Joins a brushless motor to the planetary gear of a mower's wheel drive.

- Datum: drive axis, angles from the top.
- Motor: 42 mm across, 260 g, overhung by its 42 mm length. Pilot 16 mm across and 2 mm high; three M3 threads, 6 mm deep, on a 25 mm circle at 60°, 180° and 300°. M3 x 8 screws, heads 2.4 mm high.
- Gear side: a flat steel washer with a 20 mm bore, which must lie flat.
- Three M3 x 50 tie screws at 0°, 120° and 240° on a 49 mm circle. They run through this part and 38.4 mm of gear stack into threads 6 mm long.
- Two 3 mm dowels at 60° and 300° on the same circle centre the stack. They end 44 mm from the far side of the stack.
- The finished drive passes through a 57 mm opening.
- Greasy, dry, warm from the motor. 80,000 a year.

Centring matters most here, because the motor's pinion has to run true in the first gear stage. A 16.1 mm hole takes the motor's pilot and two 3.1 mm holes take the dowels, chamfered on the side where they enter. All are formed in one mould, so nothing is adjusted at assembly.

The thickness follows from the tie screws: 50 - 38.4 - 6 leaves 5.6 mm in the 6 mm threads. The motor's screw heads would hold the washer off, so a 38 mm recess, 3 mm deep, sinks them below the face. The remaining 3 mm floor lets an M3 x 8 reach 5 mm into the motor.

Glass-filled PA6 keeps its stiffness beside a warm motor and stands grease. The outline is a 44.6 mm round with a lobe at each tie screw and dowel. The lobes reach 55.4 mm across and so pass the opening.

The part in CadQuery (millimetres):

```python
"""Motor plate. z runs along the drive axis, from the motor's face at z = 0 toward the gear; x points to the top."""

import math
import cadquery as cq

LEAD_IN = 0.5
RING_R = 22.3
TIE_R = 24.5
LOBE_D = 6.4
DOWEL_HOLE = 3.06
PLATE_T = 6
MOTOR_PILOT_D = 16
MOTOR_SCREW_R = 12.5


def polar(radius, angle):
    return radius * math.cos(math.radians(angle)), radius * math.sin(math.radians(angle))


def lean(z0, z1, draft):
    return abs(z1 - z0) * math.tan(math.radians(draft))


TIE_ANGLES, DOWEL_ANGLES = (0, 120, 240), (60, 300)
TIES, DOWELS = ([polar(TIE_R, a) for a in angles] for angles in (TIE_ANGLES, DOWEL_ANGLES))


def lobed(thickness):
    """The outline that ring gears, stage washers and motor plate share."""
    body = cq.Workplane("XY").circle(RING_R).extrude(thickness)
    for angle in TIE_ANGLES + DOWEL_ANGLES:
        lobe = (
            cq.Workplane("XY")
            .center(*polar(TIE_R - 3, angle))
            .slot2D(6 + LOBE_D, LOBE_D, angle)
            .extrude(thickness)
        )
        body = body.union(lobe)
    return (
        body.edges("|Z")
        .filter(lambda e: abs(math.hypot(e.Center().x, e.Center().y) - RING_R) < 1e-4)
        .fillet(1.5)
    )


recess = cq.Solid.makeCone(
    38 / 2, 38 / 2 - lean(PLATE_T, 3, 2), PLATE_T - 3, cq.Vector(0, 0, PLATE_T), cq.Vector(0, 0, -1)
)

plate = (
    lobed(PLATE_T)
    .faces(">Z").workplane(origin=(0, 0, 0))
    .pushPoints(TIES).hole(3.3)
    .faces(">Z").workplane(origin=(0, 0, 0))
    .pushPoints(DOWELS).cskHole(DOWEL_HOLE + 0.04, DOWEL_HOLE + 0.04 + 2 * LEAD_IN, 90)
    .cut(cq.Workplane(obj=recess))
    .faces(">Z").workplane(origin=(0, 0, 0))
    .hole(MOTOR_PILOT_D + 0.1)
    .faces(">Z").workplane(origin=(0, 0, 0))
    .polarArray(MOTOR_SCREW_R, 60, 360, 3).hole(3.3)
)

result = plate
```
